400 a year: the panel that closes the electronics bay of a robot's base and carries its sockets. Datum is the panel's centre, seen from outside, x right and y up. The bay's window is 268 × 102 mm, with M5 threads at x = 0 and ±142, y = ±58; a sponge gasket lies between. The power socket, at (−65, −22), has a rear body of 88 × 32 mm and four M3 screws at ±52, ±16 from its centre. The signal socket, at (−65, 28), is 27 mm across behind, with four M3 on a 40 mm circle at 45°. A 120 × 76 mm board hangs behind on M3 spacers at x = 11, 66 and 121, y = ±33. Its six push buttons, 16 mm apart from x = 26 at y = 13, are pressed from outside, through a self-adhesive key foil of 96 × 15 mm centred at (66, 13). A guard over them takes M3 screws at (36, 33) and (96, 33). The panel meets damp, dust and the pull of plugs.

Everything on this panel is a hole in a flat sheet, so it is laser-cut from 3 mm aluminium 5052 and needs no bends. This alloy withstands damp without a coating.

The outline is 300 × 130 mm with 8 mm corners. It overlaps the window by 16 mm at the ends and 14 mm above and below, which gives the gasket its land and room for the six M5 screws.

Three millimetres give an M3 thread six turns. So the ten screws of sockets and guard go straight into the sheet, and nobody has to hold nuts inside the bay.

The socket openings are 90 × 34 mm and 28 mm, each 1 to 2 mm larger than the body behind. The board's spacers get 3.4 mm clearance holes, and the buttons are reached through six holes of 9 mm. The key foil closes these against damp and dust, and has at least 3 mm of sheet round them to stick to.

The part in build123d (millimetres):

```python
"""Connector plate."""

import math
from collections import namedtuple
from build123d import *

JigHole = namedtuple("JigHole", "at along kind d depth through sink", defaults=(False, 0))
PITCH = {3: 0.5, 4: 0.7, 5: 0.8, 6: 1, 8: 1.25, 10: 1.5, 12: 1.75, 16: 2, 27: 2}
CLEAR = {3: 3.4, 4: 4.5, 5: 5.5, 6: 6.6, 8: 9, 10: 11, 12: 13.5, 16: 18.5}
PANEL_W = 300
PANEL_H = 130
PANEL_T = 3


def polar(r, angle, about=(0, 0)):
    return (about[0] + r * math.cos(math.radians(angle)), about[1] + r * math.sin(math.radians(angle)))


def bolt_circle(d, count, first=0, about=(0, 0)):
    return [polar(d / 2, first + 360 * k / count, about) for k in range(count)]


def slope(angle):
    return math.tan(math.radians(angle))


def disc(d, at=(0, 0)):
    return [(*at, d / 2)]


def oblong(x0, x1, y0, y1, r):
    return [(x0 + r, y0 + r, r), (x1 - r, y0 + r, r), (x1 - r, y1 - r, r), (x0 + r, y1 - r, r)]


def belt_arcs(circles):
    """A line drawn taut round circles (x, y, r), anticlockwise: each circle with the angles where it meets and leaves it."""
    leave = [math.degrees(math.atan2(b[1] - a[1], b[0] - a[0]) - math.acos((a[2] - b[2]) / math.dist(a[:2], b[:2]))) for a, b in zip(circles, circles[1:] + circles[:1])]
    return [(c, leave[k - 1], leave[k - 1] + (leave[k] - leave[k - 1]) % 360) for k, c in enumerate(circles)]


def belt(circles):
    with BuildSketch() as sketch:
        if len(circles) == 1:
            with Locations(circles[0][:2]):
                Circle(circles[0][2])
        else:
            arcs = [[polar(c[2], a, c) for a in (meet, (meet + leave) / 2, leave)] for c, meet, leave in belt_arcs(circles)]
            with BuildLine():
                for k, arc in enumerate(arcs):
                    Line(arcs[k - 1][2], arc[0])
                    ThreePointArc(*arc)
            make_face()
    return sketch.sketch


def rounded(corners):
    """A polygon of (x, y, corner radius)."""
    with BuildSketch() as sketch:
        Polygon(*[c[:2] for c in corners], align=None)
        for x, y, *r in corners:
            if r and r[0]:
                fillet(sketch.vertices().sort_by_distance((x, y, 0))[0], r[0])
    return sketch.sketch


def spun(corners, plane=Plane.XY):
    """A section of (radius, level, corner radius) revolved about the plane's z."""
    with BuildPart() as body:
        revolve(Plane.XZ * rounded(corners), Axis.Z)
    return plane.location * body.solid()


def rod(d, z0, z1, at=(0, 0), plane=Plane.XY):
    return plane.location * Solid.make_cylinder(d / 2, abs(z1 - z0), Plane((*at, min(z0, z1))))


def tap_drill(d):
    return round(d - PITCH[d] + 0.01, 1)


def drilled_depth(hole):
    """A blind hole is drilled deeper than it is tapped or reamed."""
    return hole.depth + (0 if hole.through or hole.kind == "drill" else 2 * PITCH[hole.d] if hole.kind == "tap" else 1)


def hole_shape(hole):
    r, deep = hole.d / 2, drilled_depth(hole)
    if deep == hole.depth:
        return rod(hole.d, 0, -deep)
    core = tap_drill(hole.d) / 2 if hole.kind == "tap" else r - 0.1
    return spun([(0, 0), (r, 0), (r, -hole.depth), (core, -hole.depth), (core, -deep), (0, -deep - core * slope(20))])


def jig_drill(holes):
    for h in holes:
        place = Plane(h.at, z_dir=-Vector(h.along)).location
        add(place * hole_shape(h), mode=Mode.SUBTRACT, clean=False)
        if h.sink:
            add(place * spun([(0, 0), (h.sink / 2, 0), (0, -h.sink / 2)]), mode=Mode.SUBTRACT, clean=False)


PANEL_SCREWS = [(x * (PANEL_W / 2 - 8), y * (PANEL_H / 2 - 7)) for x in (-1, 0, 1) for y in (-1, 1)]
PANEL_OUTLINE = oblong(-PANEL_W / 2, PANEL_W / 2, -PANEL_H / 2, PANEL_H / 2, 8)
Flat = namedtuple("Flat", "thick outline holes")
POWER_SOCKET, SIGNAL_SOCKET, BRAKE_AT, BRAKE_SIZE = (-65, -22), (-65, 28), (66, 0), (120, 76)
POWER_SCREWS = [(x, y) for x in (-52, 52) for y in (-16, 16)]
SIGNAL_SCREWS = bolt_circle(40, 4, 45)
BRAKE_HOLES = [(x * (BRAKE_SIZE[0] / 2 - 5), y * (BRAKE_SIZE[1] / 2 - 5)) for x in (-1, 0, 1) for y in (-1, 1)]
BUTTONS = [(16 * k - 40, 13) for k in range(6)]
GUARD_Y = 21
CONNECTOR_PLATE = Flat(PANEL_T, PANEL_OUTLINE, [
    *[disc(CLEAR[5], p) for p in PANEL_SCREWS], disc(28, SIGNAL_SOCKET),
    oblong(POWER_SOCKET[0] - 45, POWER_SOCKET[0] + 45, POWER_SOCKET[1] - 17, POWER_SOCKET[1] + 17, 3),
    *[disc(d, (BRAKE_AT[0] + x, BRAKE_AT[1] + y)) for d, spots in ((CLEAR[3], BRAKE_HOLES), (9, BUTTONS)) for x, y in spots]])
GUARD_SCREWS = [(BRAKE_AT[0] + x, GUARD_Y + 12) for x in (-30, 30)]
CONNECTOR_JIG = [JigHole((at[0] + x, at[1] + y, PANEL_T), (0, 0, -1), "tap", 3, PANEL_T, True)
                 for at, spots in ((POWER_SOCKET, POWER_SCREWS), (SIGNAL_SOCKET, SIGNAL_SCREWS), ((0, 0), GUARD_SCREWS)) for x, y in spots]
flat = CONNECTOR_PLATE
jig = CONNECTOR_JIG

with BuildPart() as sheet:
    extrude(belt(flat.outline), amount=flat.thick)
    for hole in flat.holes:
        extrude(belt(hole), amount=flat.thick, mode=Mode.SUBTRACT)
    jig_drill(jig)

result = sheet.part
```
